- An AC magnet loses its pull each time the current passes through zero. This part keeps enough flux in the pole face to hold the armature there, without chatter.
- It sits in a round groove in the flat steel pole face: 15 mm outside diameter, 12 mm inside, 2 mm deep from the face.
- The armature, 17.8 mm in diameter, strikes that face at every shift and must not hit this part.
- Supply is 50 or 60 Hz. The magnet may stay on continuously.
- It works in warm mineral oil and must stay put for the life of the valve.
- 3,000 are needed a year.

A closed loop of low resistance does this job: the changing flux drives a current round it, which delays the flux inside. That flux still pulls when the rest is at zero. Copper ETP gives the low resistance.

The ring nearly fills its groove, to give the current a thick path: 12.2 mm inside, 15.02 mm outside and 1.8 mm high. It stays 0.2 mm below the pole face, clear of the armature's blows.

The outside is knurled 0.02 mm over the groove, so it presses in and holds without glue. The 0.2 mm of play on the inner diameter means that only one wall has to fit tightly. It is turned and drilled from bar, then parted off to length.

CAD program (CadQuery, mm):

```python
"""Shading ring. Holds the armature in while the current passes through zero."""

import cadquery as cq

SHADING_D = 15
SHADING_BORE = 12.2
SHADING_H = 1.8
KNURL_TIGHT = 0.02

inner = SHADING_BORE
outer = SHADING_D + KNURL_TIGHT

result = cq.Workplane("XY").circle(outer / 2).circle(inner / 2).extrude(SHADING_H)
```
